Two parts trays slide front to back on a workbench. Each runs on a pair of linear rails, and this part holds one rail up off the bed plate.

Requirements, measured from mid-length and from the bed plate's top:

- The rail is 760 mm long, and its underside is 40 mm up. Thirteen M4 screws at 60 mm pitch come down through it and reach 10.3 mm below it.
- Three M6 screws come up through the bed plate on the centre line, at −300, 0 and 300 mm.
- A stop plate closes one end or both, held by one M8 screw 20 mm up that reaches 15 mm in. At worst, a tray strikes it 70 mm up with about 300 N.
- A loaded tray of 21 kg rests on two of these.
- Chips and coolant mist are normal.
- We need 400 a year.

Up to eighteen screws would mean a lot of drilling and tapping in a solid bar. A standard 40 × 40 slotted profile in 6063-T6 avoids nearly all of it and is already the right height. It is simply sawn to 760 mm.

The upper slot takes a tapped strip for the rail's screws. It is 12.5 mm deep, so their 10.3 mm doesn't touch bottom. The lower slot takes nuts for the three M6 screws, which can slide to meet their holes.

The stop plate tips about its lower edge, so its screw feels 300 × 70 / 20 = 1,050 N. The profile's core hole is 6.8 mm, the tapping size for M8. It is threaded 22 mm deep at both ends, with no drilling, and the screw engages over 15 mm.

The weight is no issue, since the beam rests on the bed along its whole length.

The model, in OpenSCAD:

```openscad
// Beam, drawn along z and centred on the origin. In use it lies flat, with its axis 20 mm above the bed plate's top.

$fn = 96;

BEAM = 40;
BEAM_L = 760;
SLOT = 8.2;
SLOT_LIP = 4;
BEAM_CORE = 6.8;
eps = 0.01;

// One hole into each end of the beam.
module holes(d, depth) {
    for (end = [0, 1])
        mirror([0, 0, end])
            translate([0, 0, BEAM_L / 2 - depth])
                cylinder(d = d, h = depth + eps);
}

module rounded_square(size, r) {
    offset(r = r)
        square(size - 2 * r, center = true);
}

// 40 x 40 profile with four 8 mm slots.
module beam_section() {
    face = BEAM / 2;
    lip = BEAM / 2 - SLOT_LIP;
    half = [[face + 1, SLOT / 2], [lip, SLOT / 2], [lip, 7.5], [lip - 4.5, 7.5], [7.5, 3.5]];

    difference() {
        rounded_square(BEAM, 3);
        for (a = [0 : 90 : 270])
            rotate(a)
                polygon(concat(half, [for (i = [len(half) - 1 : -1 : 0]) [half[i][0], -half[i][1]]]));
        for (x = [-1, 1], y = [-1, 1])
            translate([x * 27.5 / 2, y * 27.5 / 2])
                rounded_square(8, 2);
        circle(d = BEAM_CORE);
    }
}

module beam() {
    difference() {
        linear_extrude(height = BEAM_L, center = true)
            beam_section();
        holes(8, 22);
    }
}

beam();
```
